This is the front column of a bench chromatography instrument's pump tower, 125 mm wide, in a fume hood; 800 a year. From the tower's front right corner on the bench (x right, y back, z up, mm), it stands on a trim at z=21.5 (M4 screws from below at x=-119 and -15.5, y=13) and ends under a screen at z=284.5; a 1.5 mm wall lies on its left flank at x=-123.5 (M4 at y=17, z=175 and 270), a brace on its back at y=28 (M4 at x=-119 and -15.5, z=200 and 258), and a 1.5 mm side panel, outside at x=0, starts at y=28.6. Its face takes a column holder, whose nut and tongues need a 60 degree dovetail groove, 12 mm at the mouth and 5 deep, at z=148 and full to x=-12; the holder bears 18 mm lower and carries 40 N, 56 mm out.

The wall, brace and side panel all meet the column along its height, so one extruded section in 6063-T6, 262.5 mm long and anodised, can serve them all.

Two ribs, 9 mm wide and 20 mm deep, run behind the 8 mm front. Every M4 screw is tapped into one of them, from below, from behind or from the left. At the left edge the front thins to 4 mm, which lets the sheet wall lie against the rib. On the right a 2.2 mm lip reaches 5.4 mm behind the side panel and backs its free front edge.

The dovetail runs across the section, so it cannot be extruded and is milled. It is open at the left and ends in the cutter's round 9 mm past x=-12, so the visible right corner stays closed. The holder's load pulls its nut with 40 N x 56 / 18 = 124 N; 3 mm of wall remains behind the groove.

The part in build123d (millimetres):

```python
"""Tower front."""

from math import radians, tan
from build123d import *

X, Y, Z = Vector(1, 0, 0), Vector(0, 1, 0), Vector(0, 0, 1)
CUT = Mode.SUBTRACT
T = 1.5  # sheet thickness and inside bend radius
DEPTH = 393
TOWER_W = 125
HEAD_W = 342
FRONT_D = 28
BASE_Z = 15
TRIM_Z = 21.5
DECK_Z = 385
FLOOR_Z = BASE_Z + T
WALL_X = -TOWER_W + T
FRONT_RIBS, BRACE_X = (WALL_X + 4.5, -15.5), -12.5  # screw ribs of the tower front; where brace and side panel meet
PAN_T = 2
PAN_Z = FLOOR_Z + PAN_T
GROOVE_W = 12
GROOVE_D = 5
GROOVE_PITCH = 28
GROOVE_FLOOR = GROOVE_W + 2 * GROOVE_D * tan(radians(30))
GROOVES = [319 + GROOVE_PITCH * i for i in range(5)]
FRONT_GROOVE_Z, FRONT_GROOVE_END, FRONT_TOP = 148, -12, 284
SCREEN_W = 350
SCREEN_D = 27
SCREEN_TILT = 21
SCREEN = Location((1 - SCREEN_W / 2, -42, 293), (90 - SCREEN_TILT, 0, 0))
RUNNER_T = 6
RACK_X = -211
RACK_Y = 78
RACK_PITCH = 111
WELL_PITCH = 19.5
WELLS = (7, 5)
RACK_TAG_Z = 106
LINER_T = 2
RACKS = [Pos(RACK_X, RACK_Y + RACK_PITCH * i, FLOOR_Z + RUNNER_T + T + LINER_T) for i in range(3)]
OVERTRAVEL = 3
X_TRAVEL, Y_TRAVEL = (WELLS[0] - 1) * WELL_PITCH + 2 * OVERTRAVEL, 2 * RACK_PITCH + (WELLS[1] - 1) * WELL_PITCH + 2 * OVERTRAVEL
GUIDE_H = 13
BEAM_Z = 333.5
BEAM_W = 40
BEAM_T = 3
NOZZLE_AT = (4, -20, -48)
CARRIAGE_H = 27
BEAM_Y = RACK_Y - 2 * WELL_PITCH - OVERTRAVEL + Y_TRAVEL - NOZZLE_AT[1]
CARRIAGE = Pos(RACK_X + X_TRAVEL / 2 - NOZZLE_AT[0], BEAM_Y, BEAM_Z - GUIDE_H - CARRIAGE_H / 2)
Y_SCREW_X = -178
Y_MOTOR_Y = 359
PUMP_X = -50
HUB_W = 85
HUB = Plane((0, 359, 368), x_dir=Y, z_dir=X).location


def spots(way, *points):
    """Places on a face that looks along way."""
    return [Plane(p, z_dir=way).location for p in points]


def seat(point, way, across):
    return Plane(point, x_dir=across, z_dir=way).location


def grid(w, h, z=0):
    return [Pos(x, y, z) for x in sorted({-w / 2, w / 2}) for y in sorted({-h / 2, h / 2})]


def on(place, places):
    return [place * p for p in places]


def behind(places, grip=T):
    """The same places on the far side of a wall."""
    return [p * Location((0, 0, -grip), (180, 0, 0)) for p in places]


X_RAIL, X_BLOCK = (seat((CARRIAGE.position.X - s, BEAM_Y, BEAM_Z), -Z, X) for s in (X_TRAVEL / 2, 0))
Y_RAIL, Y_BLOCK = (seat((-TOWER_W, BEAM_Y - s, 358), -X, Y) for s in (Y_TRAVEL / 2, 0))
MIXER = Pos(-45, 135, PAN_Z)
DETECTOR, AIR_PUMP, RELIEF = (seat((WALL_X, y, z), X, Y) for y, z in ((315, 200), (110, 200), (120, 95)))
READER = seat((-TOWER_W, RACKS[1].position.Y, RACKS[1].position.Z + RACK_TAG_Z), -X, Y)
HOMES = [seat((X_BLOCK.position.X - 8, BEAM_Y + BEAM_W / 2 + BEAM_T, BEAM_Z - 12), -Y, X), seat((Y_SCREW_X - 43, BEAM_Y + 15, BEAM_Z + BEAM_T + 9), -Z, X)]
UNIT_HOLES = {"mixer": grid(0, 24), "detector": grid(90, 70), "air pump": grid(40, 0), "relief": grid(36, 0),
              "reader": grid(260, 0), "x rail": grid(125, 0), "y rail": [Pos(x, 0) for x in (-150, 0, 150)], "x home": grid(12, 0), "y home": grid(12, 0)}
M4X8 = {
    "side top": spots(X, (BRACE_X + T, 42, 299)),
    "brace": spots(Y, *[(x, FRONT_D + T, z) for x in FRONT_RIBS for z in (200, 258)]),
    "brace top": spots(Z, *[(x, 62, DECK_Z + T) for x in (-92, -26)]),
    "rail low": spots(X, *[(-GROOVE_D, y, GROOVES[0]) for y in (35, 380)]),
    "rail top": spots(X, *[(-GROOVE_D, y, 458) for y in (95, 380)]),
    "wall foot": spots(Z, *[(-113, y, FLOOR_Z + T) for y in (50, 170, 355)]),
    "wall top": spots(Z, *[(-113, y, DECK_Z + T) for y in (90, 220, 370)]),
    "back base": spots(Y, *[(x, DEPTH, 26) for x in (-115, -75, -35)]),
    "back side": spots(Y, *[(-12, DEPTH, z) for z in (100, 260)]),
    "back wall": spots(Y, *[(-113, DEPTH, z) for z in (100, 320)]),
    "back deck": spots(Y, *[(x, DEPTH, 375) for x in (-320, -30)]),
    "back hood": spots(Y, *[(x, DEPTH, 457) for x in (-320, -30)]),
    "hood": spots(-X, *[(-HEAD_W, y, 397) for y in (70, 365)]),
    "bracket": spots(Z, *[(Y_SCREW_X + x, Y_MOTOR_Y - 13, DECK_Z + T) for x in (-26, 26)]),
    "hub": on(HUB, spots(X, (HUB_W / 2 - 0.1, -63, 12))),
    "front": spots(-X, *[(-TOWER_W, 17, z) for z in (175, 270)]),
    **{key: behind(on(place, UNIT_HOLES[key]), {"x rail": BEAM_T, "x home": BEAM_T, "mixer": T + PAN_T}.get(key, T))
       for key, place in zip(UNIT_HOLES, (MIXER, DETECTOR, AIR_PUMP, RELIEF, READER, X_RAIL, Y_RAIL, *HOMES))},
}
M4X12 = {"front": spots(-Z, *[(x, 13, BASE_Z) for x in FRONT_RIBS]),
         "pump": spots(-Z, *[(PUMP_X + x, y, BASE_Z) for x in (-22, 22) for y in (183, 280)]),
         "block": spots(-Z, *[(-18, y, BASE_Z) for y in (54, 70)]),
         "screen": behind(on(SCREEN * Pos(0, 171, -SCREEN_D), grid(200, 24)))}


def rods(places, d, start, end, mode=Mode.ADD):
    with Locations(*[p * Pos(0, 0, (start + end) / 2) for p in places]):
        Cylinder(d / 2, abs(end - start), mode=mode)


def bores(places, d, depth, start=0):
    rods(places, d, -start, -depth, CUT)


def prism(plane, points, start, end, mode=Mode.ADD):
    """An outline of (u, v) or (u, v, corner radius), extruded along the plane's normal."""
    extrude(plane.offset(start) * outline(points), end - start, dir=plane.z_dir, mode=mode)


def outline(points):
    with BuildSketch() as sketch:
        with BuildLine():
            Polyline([p[:2] for p in points], close=True)
        make_face()
        for u, v, r in (p for p in points if len(p) == 3):
            fillet(sketch.vertices().sort_by_distance((u, v, 0))[0], r)
    return sketch.sketch


FRONT_SECTION = [(-TOWER_W, 0), (0, 0, 4), (0, FRONT_D), (-1.8, FRONT_D), (-1.8, FRONT_D + 6), (-4, FRONT_D + 6), (-4, 8),  # a lip backs the side panel
                 *[(x + side, y) for x in FRONT_RIBS[::-1] for side, y in ((4.5, 8), (4.5, FRONT_D), (-4.5, FRONT_D), (-4.5, 8))][:-1], (WALL_X, 4), (-TOWER_W, 4)]


def dovetail(middle, depth=GROOVE_D, start=0):
    """Corners (depth, height) of a 60 degree groove, from below."""
    half = [GROOVE_W / 2 + d * tan(radians(30)) for d in (start, depth)]
    return [(start, middle - half[0]), (depth, middle - half[1]), (depth, middle + half[1]), (start, middle + half[0])]


with BuildPart() as part:
    prism(Plane.XY, FRONT_SECTION, TRIM_Z, FRONT_TOP)
    prism(Plane.YZ, dovetail(FRONT_GROOVE_Z), -TOWER_W, FRONT_GROOVE_END, CUT)
    with Locations(*spots(-Y, (FRONT_GROOVE_END, GROOVE_D / 2, FRONT_GROOVE_Z))):
        Cone(GROOVE_FLOOR / 2, GROOVE_W / 2, GROOVE_D, mode=CUT)
    bores(M4X12["front"], 4, 20)
    bores(M4X8["front"], 4, 10)
    bores(M4X8["brace"], 4, 13)

result = part.part
```
